Two battery packs ride in a bay in the top of a drone's plastic spray tank. They need a firm, flat base that spreads their load and takes the straps. 2,000 a year.

Datum: craft centre, y forward. The packs lie side by side, each 90 wide, 206 long and 2.5 kg, centred on y = -52. They are lifted slightly and slid out to the rear. The bay's floor is 208 mm wide, ends at y = 108 in front and is open behind. Five steel M4 threads stand 2 mm above it, at (±55, 57), (±55, -161) and (0, -190). Two plastic stops, each 122 x 10 x 8 mm, are screwed down on top of the base at the first two pairs, and keep the packs from sliding forward or back. Two 20 mm straps go round both packs, at y = -110 and y = 6.

Full thrust presses the packs down with 2.4 times their weight when the tank is full and the craft weighs 36 kg, and with 2.4 x 36 / 20 = 4.3 times when it is empty and weighs 20 kg. Spilt pesticide and rain get in, and the packs get warm.

A flat plate is enough, so I rout it from 2 mm phenolic laminate: light, unharmed by spills, and free of tool cost at this volume.

It rests on the five steel threads, 2 mm above the tank. At full thrust with an empty tank the packs press with 5 x 9.81 x 4.3 = 211 N. If the plate sags under that, the bay's floor catches it within 2 mm, so it needn't be thicker.

The plate is 200 mm wide under the 180 mm of packs. It narrows behind them to a tongue that reaches the rear thread. Strap slots of 30 x 5 mm lie along the packs' outer edges, so the straps pull straight down their sides.

Under each pack, nine slanted slots save weight, let air reach the warm underside and drain water. The slant leaves continuous strips between them.

The model, in build123d:

```python
"""Battery plate."""

from build123d import *

def both_sides(half):
    """The points of the right half, followed by their mirror images."""
    return [*half, *((-p[0], *p[1:]) for p in reversed(half))]


CLEAR = {3: 3.4, 4: 4.5, 5: 5.5, 6: 6.6}  # ISO 273 medium
TRAY_T = 2
TRAY_PLAN = both_sides([(26, -204), (34, -180), (100, -168), (100, 84), (86, 98)])
PACK, PACK_Y = (90, 206, 76), -52
PACK_STOP, STOP_SCREW_X, TRAY_KNOB_Y = (122, 10, 8), 55, -190
STOP_YS = [PACK_Y + side * (PACK[1] + PACK_STOP[1] + 2) / 2 for side in (-1, 1)]
TRAY_SCREWS = both_sides([(STOP_SCREW_X, y) for y in STOP_YS])
BELT_YS = [PACK_Y + side * 58 for side in (-1, 1)]
BELT_W = 20


def outline(points, radius=0):
    """A polygon with rounded corners."""
    area = sum(a[0] * b[1] - a[1] * b[0] for a, b in zip(points, [*points[1:], points[0]]))
    with BuildSketch() as sketch:
        Polygon(*(points if area > 0 else points[::-1]), align=None)
        if radius:
            fillet(sketch.vertices(), radius)
    return sketch.sketch


with BuildPart() as plate:
    with BuildSketch():
        add(outline(TRAY_PLAN, 6))
        with Locations(*TRAY_SCREWS, (0, TRAY_KNOB_Y)):
            Circle(CLEAR[4] / 2, mode=Mode.SUBTRACT)
        for side in (-1, 1):  # herringbone vents
            with Locations(*((side * 44, y) for y in range(-126, 60, 22))):
                SlotOverall(58, 6, rotation=-side * 30, mode=Mode.SUBTRACT)
        with Locations(*((x, y) for x in (-PACK[0] - 1, 0, PACK[0] + 1) for y in (PACK_Y, *BELT_YS))):  # strap slots
            SlotOverall(BELT_W + 10, 5, rotation=90, mode=Mode.SUBTRACT)
    extrude(amount=TRAY_T)

result = plate.part
```
